A power module is bolted to its heat sink through a plastic case. This part must carry the bolt's load past the plastic to the copper base, and earth the base through the bolt. Datum: top of the copper ear, mm.

- M5 bolt with a 10 mm washer, 5 kN preload; the hole in the copper is 6.2.
- The copper yields near 250 MPa.
- The case has an 8.5 hole, widened to 9.5 for the first 1.0 above the ear. Its top is at 2.0.
- The part is laid on the ear before the case is fitted, and must not fall out afterwards.
- Closed cabinet with some condensation.
- 40,000 a year.

The washer must land on metal, so the bush stands 2.3 mm high, 0.3 mm above the plastic. Its body is 8.2 mm in diameter with a 6.2 mm bore.

That ring has only 22.6 mm², and 5 kN on it would press the copper at 221 MPa, close to yield. A flange of 9.2 x 0.8 mm raises the area to 36.3 mm² and lowers the pressure to 138 MPa. The same flange is shut in under the case and keeps the bush in place.

A round part with one shoulder is turned from bar in one set-up, so free-cutting steel suits it. The 0.2 mm chamfer at the top eases the case over it. Black passivated zinc protects it from condensation and still conducts to the bolt.

The part in OpenSCAD (millimetres):

```openscad
// Bush. Passes the mounting bolt's load straight to the baseplate. Its flange is shut in under the housing.

$fn = 96;

MOUNT_D = 6.2;
PLAY = 0.1;
BUSH_D = 8.2;
BUSH_H = 2.3;
FLANGE_D = 9.2;
FLANGE_T = 0.8;

chamfer = 2 * PLAY;
eps = 0.01;

module bush() {
    difference() {
        rotate_extrude()
            polygon([
                [0, 0],
                [FLANGE_D / 2, 0],
                [FLANGE_D / 2, FLANGE_T],
                [BUSH_D / 2, FLANGE_T],
                [BUSH_D / 2, BUSH_H - chamfer],
                [BUSH_D / 2 - chamfer, BUSH_H],
                [0, BUSH_H]
            ]);
        translate([0, 0, -eps])
            cylinder(d = MOUNT_D, h = BUSH_H + 2 * eps);
    }
}

bush();
```
